This hollow shaft joins motor, brake and strain wave gear in a robot joint. It runs at up to 3200 rpm with 20 N m at peak and 0.5 kN of thrust either way.

Positions are from the wave generator's outer end face:

- wave generator: 42 mm bore, 0 to 30.5, keyed, held outward by a 42 mm circlip; its hub bears on the front bearing
- front bearing, 50 × 65 × 7: 30.5 to 37.5; takes the thrust
- motor's magnet ring, 80 mm bore: 48 to 78, bonded
- rear bearing, 50 × 65 × 7: 86.5 to 93.5
- brake disc, 42 mm bore, keyed: 98.5 to 119.5
- encoder ring, 42 mm bore: 121 to 126
- inside the end, a bearing of 37 mm outside diameter at 118 to 122, and a 37 mm seal at 122 to 126

A still tube of 31 mm diameter passes through. Keys are 6 × 4 × 16 mm. 240 shafts a year.

A 31 mm tube inside and 42 mm bores outside leave little wall, so I choose 42CrMo4. A 35 mm bore clears the tube by 2 mm and leaves 3.5 mm of wall, or 1.3 mm under the 2.2 mm keyseats. At 20 N m the plain section sees only 3 MPa in shear. A key's flank sees 950 N on about 20 mm², 48 MPa.

The shaft is turned from both ends, and its diameters rise toward the magnet ring, so everything slides on from its own side. A 53.5 mm shoulder takes the front bearing's thrust, and a groove takes the circlip. An 83 mm collar locates the magnets.

The bearing seats are ground to 50.012 mm for a light press. The wave generator's seat is ground to 41.99 mm, since eccentricity there loads the gear. Both keyseats lie on one side, so they are milled in one setting.

The part in CadQuery (millimetres):

```python
"""Large rotor shaft. Hollow shaft for wave generator, two bearings, rotor, brake disc and code ring, with the cable tube's bearing and seal in its end; stock is what the grinder takes off its seats. The wave generator's outer end face, from which the brief measures, is z = 79 here."""

import cadquery as cq

LEAD_IN = 0.5
PLAY = 0.04
BEARING_FIT = 0.012
GEAR_PLAY = 0.01  # at each of the four fits between wave generator and circular spline, which leaves them 0.02 off centre at most; each is finished to suit its measured mate
SHIM = 0.5
RETAINER_NIP = 0.2
SHIELD_SPIGOT, ROTOR_BEARING_W, SPRING_H, LEDGE = 3, 7, 1.5, 2.5
TUBE_BEARING_W = 4
RING_HUB = 5

# z runs from the face that the output bolts to (0) toward the cap, x toward the side branch.
bearing_z, bearing_w, disc, cup_depth = 20, 20, 7.5, 31
hub_d, shield_top, rotor_bearing, shaft_bore = 42, 116, 50, 35
key, clip = (6, 16, 2.2), (39.5, 1.75)
stack, overhang, rotor_bore = 30, 6.5, 80
brake_h = 23
tube_seal = (37, 4)

spline_z = bearing_z + bearing_w + SHIM + disc + cup_depth
front_z = shield_top + SHIELD_SPIGOT - LEDGE - ROTOR_BEARING_W
stack_z = shield_top + SHIELD_SPIGOT + 1.5 + overhang
rear_z = stack_z + stack + overhang + 2
case_top = rear_z + ROTOR_BEARING_W + SPRING_H + LEDGE
ring_z = case_top + brake_h + 0.5
shaft_top = ring_z + RING_HUB
tube_bearing_z = shaft_top - tube_seal[1] - TUBE_BEARING_W

stock = 0.0

# The wave generator's and the two bearings' seats on the rotor shaft
cam = hub_d - GEAR_PLAY + 2 * stock
seat = rotor_bearing + BEARING_FIT + 2 * stock
step, front_top, rear_top = front_z + RETAINER_NIP, front_z + ROTOR_BEARING_W, rear_z + ROTOR_BEARING_W
seat_edge = LEAD_IN + stock

hub, shoulder, low, (groove, clip_t) = hub_d - 0.02, rotor_bearing + 3.5, spline_z - 4, clip
rotor, stack_top, end_bore = rotor_bore - PLAY, stack_z + stack, tube_seal[0] - BEARING_FIT
width, length, deep = key
key_zs = ((spline_z + front_z) / 2, case_top + length / 2)

# Half the section from (diameter, z)
corners = [
    (shaft_bore, low),
    (hub - 2 * LEAD_IN, low), (hub, low + LEAD_IN),
    (hub, spline_z - clip_t - 0.1), (groove, spline_z - clip_t - 0.1),
    (groove, spline_z), (cam, spline_z),
    (cam, step),
    (seat - 2 * seat_edge, step), (seat, step + seat_edge),
    (seat, front_top), (shoulder, front_top),
    (shoulder, stack_z - 3), (rotor_bore + 3, stack_z - 3),
    (rotor_bore + 3, stack_z), (rotor, stack_z),
    (rotor, stack_top - LEAD_IN), (rotor - 2 * LEAD_IN, stack_top),
    (shoulder, stack_top), (shoulder, rear_z),
    (seat, rear_z),
    (seat, rear_top - seat_edge), (seat - 2 * seat_edge, rear_top),
    (hub, rear_top),
    (hub, shaft_top - 0.3), (hub - 2 * 0.3, shaft_top),
    (end_bore + 2 * 0.3, shaft_top), (end_bore, shaft_top - 0.3),
    (end_bore, tube_bearing_z), (shaft_bore, tube_bearing_z),
]
shaft = (
    cq.Workplane("XZ")
    .polyline([(d / 2, z) for d, z in corners])
    .close()
    .revolve(360, (0, 0), (0, 1))
)

keyways = (
    cq.Workplane("YZ", origin=(hub_d / 2 - deep, 0, 0))
    .pushPoints([(0, z) for z in key_zs])
    .slot2D(length, width, 90)
    .extrude(deep + 0.5)
)

result = shaft.cut(keyways)
```
